This conductor takes 7.7 A at 13.56 MHz from a coaxial jack, through a current transformer, to a copper strap. Its axis is horizontal and meets the jack's vertical pin, 3 mm in diameter, which reaches 4 mm below the axis; that crossing is the datum. From 4.5 to 28.5 mm behind it the conductor runs in an insulating bush of 8.2 mm bore. The strap's front face stands 107 mm behind, and an M4 screw comes through it from the rear, reaching 6.7 mm in. The pin's joint is made first and must not be twisted when that screw is tightened; there is free access from above between the bush and the strap. 400 a year.

A plain round bar fits the bush and is quick to turn: 8 mm brass C360, 113 mm long, silver plated because current at this frequency keeps to the surface.

The front end runs 6 mm past the pin. A 3.1 mm cross hole takes the pin right through the bar, and the 0.05 mm gap round it fills with solder.

The rear end is faced to bear on the strap. It is tapped M4 for 9 mm in a hole 12 mm deep, so the tap has room and the screw cannot bottom.

Tightening that screw would turn the bar and wrench the soldered pin. A second 3.1 mm cross hole, 85 mm behind the pin, therefore takes a tommy bar from above. It lies behind the bush, and 8 mm short of the drilled end.

The model, in CadQuery:

```python
"""Input line, drawn upright: the origin is where it crosses the jack's pin, z runs back to the strap, and the pin lies along y."""

import cadquery as cq

INPUT_Y = 65
LINE_D = 8
LINE_TAIL = 6
LINE_TAP = 9
LINE_DRILL = 12
PIN_HOLE = 3.1
TOMMY = 85
STRAP_Y = 172

length = STRAP_Y - INPUT_Y
line = (
    cq.Workplane("XY", origin=(0, 0, -LINE_TAIL))
    .circle(LINE_D / 2)
    .extrude(LINE_TAIL + length)
    .faces(">Z").workplane().hole(4, LINE_TAP)
    .faces(">Z").workplane().hole(3.3, LINE_DRILL)
)

# the jack's pin, and a tommy bar that holds against the end screw
pins = (
    cq.Workplane("XZ")
    .pushPoints([(0, 0), (0, TOMMY)])
    .circle(PIN_HOLE / 2)
    .extrude(LINE_D, both=True)
)

result = line.cut(pins)
```
